A robot's drive wheel is bolted to a reducer's output flange with six M6 screws. The screws have clearance, so something else has to centre the wheel. That is this part's job, and it should stay with the wheel when a dealer takes it off.

Take the flange's face as zero. The flange has a centring recess 31.5 mm across and 6 mm deep. The wheel's aluminium hub sits on the face, with a plain 31.5 mm bore right through its 39.5 mm web. The outer end is in plain view and should close the bore flush.

Wheel load is up to 1.2 kN across the axis. Torque goes through the screwed joint. The wheel must slide on by hand, because press forces would pass through the reducer's bearings. Dry indoor use; two per robot, 400 a year.

Two fits on one diameter settle this part: tight in the hub, free in the flange. The body is turned to 31.54 mm, 0.04 mm over the hub's bore, and is pressed in on the bench. The spigot is 31.46 mm and slides into the flange by hand. Both are cut in one chucking, so they share an axis.

The spigot is 5 mm long in the 6 mm recess, so the hub seats on the flange's face and not on the plug. Its 0.8 mm chamfer finds the recess. Over the remaining 4.2 mm, 1.2 kN gives 1,200 / (31.5 × 4.2) = 9 MPa, which aluminium bears easily.

The body fills the whole 39.5 mm web and ends flush. I use 6061, as it expands with the aluminium hub and keeps its grip when the wheel warms up.

The part in build123d (millimetres):

```python
"""Centre plug."""

from build123d import *

SIDE_X = 220
SIDE_T = 8
FLANK_X = SIDE_X + SIDE_T
ROCKER_GAP = 3
HUB_X = 243
HUB_W = 58
HUB_DISH = 0.5
PLUG_D = 31.5
PLUG_SPIGOT = 5
DRIVE_X = FLANK_X + ROCKER_GAP
REDUCER_NOSE = 30
HUB_WEB = DRIVE_X + REDUCER_NOSE - HUB_X


def half_section(*points):
    """Sketch: (radius, z) corners of a turned piece."""
    with BuildSketch(Plane.XZ) as section:
        Polygon(*points, align=None)
    return section.sketch


tight, free, top = PLUG_D / 2 + 0.02, PLUG_D / 2 - 0.02, HUB_W - HUB_WEB - HUB_DISH
with BuildPart() as part:  # pressed into the hub; its spigot centres the wheel in the reducer's flange
    revolve(half_section((0, -PLUG_SPIGOT), (free - 0.8, -PLUG_SPIGOT), (free, 0.8 - PLUG_SPIGOT), (free, 0), (tight, 0.4), (tight, top - 0.5), (tight - 0.5, top), (0, top)), Axis.Z)

result = part.part
```
